At the front of a robot's elbow housing a turning forearm comes out. I need the ring that closes the housing there, keeps the front bearing's outer ring in and carries the shaft seal.

Measure from the housing's front face, forwards positive. The housing is 258 across, with a 210 bore. The bearing's outer ring lies 2.5 behind the face and must keep about 0.5 of end play, since the reducer at the other end locates the shaft. The seal is 170 x 200 x 15 and runs on a 170 track that passes right through. A collar on the forearm, 218 across, turns 26 in front of the face.

There is no steady axial load, only the seal's press fit and chance pushes from the bearing. Outside there is dust and water; inside, grease. The seal must sit true to the bearing.

The seal has to run true to the bearing, so the ring centres in the bearing's own bore. A 209.9 spigot enters it by 2 mm and stops 0.5 short of the outer ring, which gives the end play asked for.

I turn it from a rolled ring of C45. Spigot and seal bore are then cut on one machine, and there is no large core to bore away.

The ring is 22 thick, which leaves 4 before the turning collar. The seal's 200 bore is 17 deep, so the seal lies 2 below the front face. Behind it a 192 bore leaves a 4 mm shoulder to press against, and clears the shaft by 11 a side.

Eight M8 screws on a 236 circle hold it, between the bearing's bore and the housing's edge. Their heads are sunk below the face. Liquid gasket on the housing's face, all round the spigot, seals the joint. The outside is 266, and it is painted.

CAD program (CadQuery, mm):

```python
"""Collar ring."""

import cadquery as cq

LEAD_IN = 0.8                # chamfer on seats and spigots
PLAY = 0.1                   # clearance of a spigot in a large seat that is milled round, off the spigot's diameter
CLEARANCE = {8: 9}
COUNTERBORE = {8: 15}

B_6028 = (140, 210, 33)
FOREARM_SEAL = (170, 200, 15)
COLLAR_THICK = 22
COLLAR_PROFILE = [
    (96, -2),
    ((B_6028[1] - PLAY) / 2, -2),
    ((B_6028[1] - PLAY) / 2, 0),
    (133, 0),
    (133, COLLAR_THICK),
    (FOREARM_SEAL[1] / 2, COLLAR_THICK),
    (FOREARM_SEAL[1] / 2, 5),
    (96, 5),
]


def outside_corner(edge):
    """All round edges but the two in the inside corners of the steps."""
    return not 97 < edge.radius() < 132 or not -1 < edge.Center().z < COLLAR_THICK - 1


result = (
    cq.Workplane("XZ")
    .polyline(COLLAR_PROFILE)
    .close()
    .revolve(360, (0, 0, 0), (0, 1, 0))
    .edges("%CIRCLE")
    .filter(outside_corner)
    .chamfer(LEAD_IN)
)

# counterbored holes for the M8 collar screws, whose heads bear at z = 12
result = (
    result.faces(">Z")
    .workplane(origin=(0, 0, 0))
    .polarArray(236 / 2, 22.5, 360, 8)
    .cboreHole(CLEARANCE[8], COUNTERBORE[8], COLLAR_THICK - 12)
)
```
